- Hangs under a clamp's jaw and takes the pull of a short link.
- Datum: the jaw's flat underside, at the centre of a pocket 9.5 mm along the jaw by 8 mm across, 1.5 mm deep, with 2 mm corners.
- A 5.5 mm hole goes through the pocket's floor, where the jaw is 2.5 mm thick. Above it is a counterbore 9.5 mm wide.
- A 5.96 mm pin crosses 10 mm below the datum, along the pocket's short side. It must stay parallel to the jaw's hinge. A clip at each end keeps it in place, with 9.3 mm between the clips for the part.
- The link's tongue is 5 mm thick and reaches 5.5 mm past the pin. The link's shoulder is 6 mm behind the pin. It swings 8° one way and 17° the other.
- Pull: up to 616 N, away from the jaw.
- 400 a year; greased, in dust.

Two things must hold at once: a 616 N pull, and a pin that can't twist out of line. A screw alone gives only the first, so the top is a tenon of 9.44 × 7.94 mm with 0.06 mm of play in the pocket. It lands on the pocket's floor and leaves the shoulder 0.15 mm off the jaw, so there is only one seat.

An M5 × 8 screw comes down through the jaw. It has 5.5 mm of thread and ends level with the floor of the slot, clear of the link.

The slot is 5.2 mm for the 5 mm tongue, and its floor is 6 mm from the pin, leaving 0.5 mm past the tongue's nose. The cheeks are 9 mm over their flats, with noses that stop 0.5 mm short of the link's shoulder. Beside the hole they carry 616 N / 13.4 mm² = 46 MPa.

It is milled from 12 mm C45 bar and nickel plated.

CAD program (CadQuery, mm):

```python
"""Jaw clevis. The jaw's gripping face is at z = 0, and the fork points to +Z."""

import cadquery as cq

M5 = (5, 0.8, 4.2)
LEAD_IN = 0.3
PIN_HOLE = 6
POCKET, POCKET_DEPTH, TENON_PLAY, TENON_PROUD = (9.5, 8, 2), 1.5, 0.06, 0.15
TENON = (POCKET[0] - TENON_PLAY, POCKET[1] - TENON_PLAY, POCKET[2])
KNUCKLE_D, KNUCKLE_FLATS, NOSE_R = 12, 9, 6.5
KNUCKLE_TIP, KNUCKLE_CLEAR = 5.5, 6  # from a pin to the nose beyond it, and to the shoulder behind it
SLOT_W = 5.2
CLEVIS_REACH = 10


def pin_hole(across, sides=(1, -1)):
    """A reamed hole along Y through the origin, with a lead-in on the sides named."""
    r = PIN_HOLE / 2
    hole = cq.Workplane("XZ").circle(r).extrude(across / 2, both=True)
    for side in sides:
        hole = hole.union(
            cq.Workplane(
                obj=cq.Solid.makeCone(
                    r,
                    r + LEAD_IN,
                    LEAD_IN,
                    pnt=cq.Vector(0, side * (across / 2 - LEAD_IN), 0),
                    dir=cq.Vector(0, side, 0),
                )
            )
        )
    return hole


def knuckle(across, slotted, behind=KNUCKLE_CLEAR):
    """The end of a round bar, with two flats and a nose toward +Z, about a pin along Y at the origin."""
    nose_z = KNUCKLE_TIP - NOSE_R
    end = (
        cq.Workplane("XZ")
        .moveTo(-NOSE_R, nose_z)
        .threePointArc((0, KNUCKLE_TIP), (NOSE_R, nose_z))
        .lineTo(NOSE_R, nose_z - 2 * NOSE_R)
        .lineTo(-NOSE_R, nose_z - 2 * NOSE_R)
        .close()
        .extrude(across / 2, both=True)
    )
    if not slotted:
        end = end.edges("%CIRCLE").chamfer(LEAD_IN)  # leads the tongue into its fork
    bar = (
        cq.Workplane("XY", origin=(0, 0, -behind))
        .circle(KNUCKLE_D / 2)
        .extrude(behind + KNUCKLE_CLEAR)
    )
    end = end.intersect(bar).cut(pin_hole(across))
    if slotted:
        end = end.cut(cq.Workplane("XY").box(2 * NOSE_R, SLOT_W, 2 * KNUCKLE_CLEAR))
    return end


fork = knuckle(KNUCKLE_FLATS, slotted=True, behind=CLEVIS_REACH - TENON_PROUD)
tenon = (
    cq.Workplane("XY", origin=(0, 0, -POCKET_DEPTH))
    .rect(TENON[0], TENON[1])
    .extrude(POCKET_DEPTH + TENON_PROUD)
    .edges("|Z")
    .fillet(TENON[2])
    .faces("<Z")
    .edges()
    .chamfer(LEAD_IN)
)
clevis = (
    fork.translate((0, 0, CLEVIS_REACH))
    .union(tenon)
    .faces("<Z")
    .workplane(origin=(0, 0, 0))
    .hole(M5[0])
)

result = clevis
```
